- Last mechanical stop when a robot's link arm swings too far back, should the controller fail.
- Datum: the shoulder axis, and a line from it. The arm's boss arrives 253 mm along that line, its face parallel to the line and 42 mm to one side.
- A rubber buffer, 30 mm across and 20 mm high with a 13 mm long M8 stud, must meet that face squarely.
- The stop sits on the fixed reducer flange, 456 mm across. M12 screws of class 12.9 stand there on a 428 mm circle every 10°, the first 2° from the line on the boss's side. They are 50 mm long, but 70 mm where they also hold the stop.
- Inside the flange is a 392 mm body. A turning part, 406 mm across, starts 23 mm above the flange. The boss's centre passes 10 mm above it.
- Push at the drive's peak torque: 17.5 kN m / 0.253 m = 69 kN. The arm's swing and weight can add to it.
- Splashed with slurry; 30 a year.

Everything happens in one plane, 10 mm above the flange, so a flat 20 mm plate puts the buffer at the right height and stays 3 mm under the turning part. It is cut from S690QL plate, drilled, tapped, tumbled and painted.

The plate borrows six of the flange's own screws, at 22° to 72° from the line, through 13.5 mm holes. Its inner edge is an arc of 198 mm radius, 2 mm clear of the body. A finger reaches out past the boss's radius, with a straight edge 62 mm from the line. The buffer's 20 mm fills the gap to the boss. Its M8 thread is 16 mm deep, at mid-thickness.

With only the first four screws, the push would pass 85 mm outside their centre, so they would share it unevenly. By elastic share the nearest would take about 59 kN, or 520 MPa on the 113 mm² of plain shank that crosses the joint. Tightening has already put about 600 MPa of tension there, and √(600² + 3 × 520²) = 1,080 MPa, the yield of class 12.9. Nothing would be left for the arm's swing and weight.

So the plate runs on over two more screws, to 72° from the line, and is at least 60 mm wide from its inner edge all along them. The nearest of the six takes 39 kN, or 340 MPa, which makes 840 MPa with its tension. The plate itself sees about 300 MPa. S355 yields at 345 MPa, which would leave only 15% for the arm's swing and weight, and with the arm stretched out behind, its weight alone can add more. So the plate is cut from S690QL, which yields at 690 MPa. The screws then set the limit, at 1.5 times the drive's push. A full-speed hit still has to be tested, and after any hit the screws are replaced before the arm runs again.

CAD program (FreeCAD, mm):

```python
"""Rear stop.

The origin is on the shoulder axis, at the flange face on which the plate lies; z points away from the flange.
The brief's line lies 73 degrees counterclockwise from +x, and the boss's side is counterclockwise of it.
"""

import math
import FreeCAD as App
import Part
from FreeCAD import Vector

LIMITS = {"A1": (-185, 185), "A2": (-162, -5), "A3": (-120, 155), "A4": (-350, 350), "A5": (-122.5, 122.5), "A6": (-350, 350)}
PITCH = {3: 0.5, 4: 0.7, 5: 0.8, 6: 1, 8: 1.25, 10: 1.5, 12: 1.75, 16: 2, 20: 2.5, 24: 3}
CLEARANCE = {3: 3.4, 4: 4.5, 5: 5.5, 6: 6.6, 8: 9, 10: 11, 12: 13.5, 16: 17.5, 24: 26}
DRILL_POINT = 0.3  # of the diameter, at 118 degrees


def polar(r, angle):
    return (r * math.cos(math.radians(angle)), r * math.sin(math.radians(angle)))


def ring(circle, count, start=0):
    return [polar(circle / 2, start + 360 * k / count) for k in range(count)]


def tapped(spot, way, m, depth):
    pitch = PITCH[m]
    d = round(m - pitch + 0.01, 1)
    deep = depth + 2 * pitch
    thread = Part.makeCylinder(m / 2, depth, spot, way)
    core = Part.makeCylinder(d / 2, deep, spot, way)
    point = Part.makeCone(d / 2, 0, DRILL_POINT * d, spot + way * deep, way)
    return thread.fuse(core).fuse(point)


def outline(points):
    """A polygon; a point's third number rounds its corner."""
    corners = [Vector(p[0], p[1], 0) for p in points]
    ends = []
    arcs = []
    for i, p in enumerate(points):
        corner = corners[i]
        if len(p) < 3:
            ends.append((corner, corner))
            continue
        r = p[2]
        back = (corners[i - 1] - corner).normalize()
        ahead = (corners[(i + 1) % len(corners)] - corner).normalize()
        half = back.getAngle(ahead) / 2
        inward = (back + ahead).normalize()
        start = corner + back * (r / math.tan(half))
        middle = corner + inward * (r / math.sin(half) - r)
        end = corner + ahead * (r / math.tan(half))
        ends.append((start, end))
        arcs.append((i, Part.Arc(start, middle, end).toShape()))
    arcs = dict(arcs)
    edges = []
    for i in range(len(points)):
        if i in arcs:
            edges.append(arcs[i])
        edges.append(Part.LineSegment(ends[i][1], ends[(i + 1) % len(points)][0]).toShape())
    return Part.Face(Part.Wire(edges))


REDUCER_2_BODY_D = 392
REDUCER_2_CASE_RING = ring(428, 36, 5)
STOP_PLATE_T = 20  # of S690QL
BUFFER_LUG_Z = -253
REAR_STOP_SCREWS = (9, 10, 11, 12, 13, 14)
REAR_STOP_EDGE = 62
REAR_STOP_TURN = -LIMITS["A2"][0] + 1 - 90
REAR_STOP_HOLES = [Part.makeCylinder(CLEARANCE[12] / 2, STOP_PLATE_T, Vector(*REDUCER_2_CASE_RING[k], 0)) for k in REAR_STOP_SCREWS]
REAR_BUFFER_HOLE = tapped(Vector(-BUFFER_LUG_Z, REAR_STOP_EDGE, STOP_PLATE_T / 2), Vector(0, 1, 0), 8, 16)

tip = 19 - BUFFER_LUG_Z
p = outline([
    (170, REAR_STOP_EDGE),
    (tip, REAR_STOP_EDGE, 4),
    (tip, REAR_STOP_EDGE + 26, 20),
    (*polar(262, 42), 80),
    (*polar(262, 62), 80),
    (*polar(262, 77), 6),
    polar(170, 77),
]).extrude(Vector(0, 0, STOP_PLATE_T))  # at least 60 wide along its screws
p = p.cut(Part.makeCylinder((REDUCER_2_BODY_D + 4) / 2, STOP_PLATE_T))
p = p.cut(REAR_BUFFER_HOLE)
p = p.rotated(Vector(0, 0, 0), Vector(0, 0, 1), REAR_STOP_TURN)
for hole in REAR_STOP_HOLES:
    p = p.cut(hole)

result = p
Part.show(result)
```
